This is the part of the clock that people watch: the weight at the end of the pendulum, gold and easy to see from across a room. It swings up to 10° each way about a pivot 251 mm above its centre, inside a band with a half-round lower end. That end has an inside radius of 98.8 mm, centred 11 mm above the bob's centre at rest. Keep 15 mm clear of it at full swing, which allows a bob 79 mm across.

A straight steel wire, 2.5 mm thick, runs down behind the bob across its full height and has to be joined to it with nothing showing in front. The wire weighs 7 g and the drive takes 50 g in all, so the bob has 43 g. Indoors only; we make 20,000 a year.

A solid disc would be too heavy for its size, so the bob is a hollow dish, open at the back. At 68 mm across it clears the band by 20 mm at full swing. Pressed from 0.91 mm DC01 steel it weighs 28 g; 1.5 mm sheet would make it 46 g, over the limit.

The face is a low crown that runs smoothly into a 4 mm round edge, 7 mm high in all, so from the front and side it looks like a solid piece. The edge's inside radius is 3.1 mm, over three thicknesses, and the wall ends square to the rim with no undercut. So a round blank can be drawn in one stroke and then trimmed.

The rim lies in one plane. The wire crosses it at the top and the bottom, and a resistance weld at each crossing holds it, out of sight from the front. Bob and wire are then painted gold together.

CAD program (FreeCAD, mm):

```python
"""Bob, drawn lying on its rim: the origin is the centre of the rim, and z points to the front of the clock."""

from math import atan2, cos, pi, sin
import FreeCAD as App
import Part
from FreeCAD import Vector

SHEET = 0.91
BOB_D = 68
BOB_H = 7
BOB_EDGE = 4


def bob_form(inset=0):
    """The solid under the bob's face, or under a surface inset from it: a low crown that runs into a round edge."""
    reach = BOB_D / 2 - BOB_EDGE
    rise = BOB_H - BOB_EDGE
    slope = 2 * atan2(rise, reach)
    edge = BOB_EDGE - inset
    crown = edge + reach / sin(slope)
    middle = (slope + pi / 2) / 2

    centre = Vector(0, 0, 0)
    rim = Vector(reach + edge, 0, 0)
    edge_middle = Vector(reach + edge * sin(middle), 0, edge * cos(middle))
    blend = Vector(reach + edge * sin(slope), 0, edge * cos(slope))
    top = Vector(0, 0, BOB_H - inset)
    crown_middle = top + Vector(crown * sin(slope / 2), 0, crown * (cos(slope / 2) - 1))

    profile = Part.Wire([
        Part.LineSegment(centre, rim).toShape(),
        Part.Arc(rim, edge_middle, blend).toShape(),
        Part.Arc(blend, crown_middle, top).toShape(),
        Part.LineSegment(top, centre).toShape(),
    ])
    return Part.Face(profile).revolve(Vector(0, 0, 0), Vector(0, 0, 1), 360)


result = bob_form().cut(bob_form(SHEET))
Part.show(result)
```
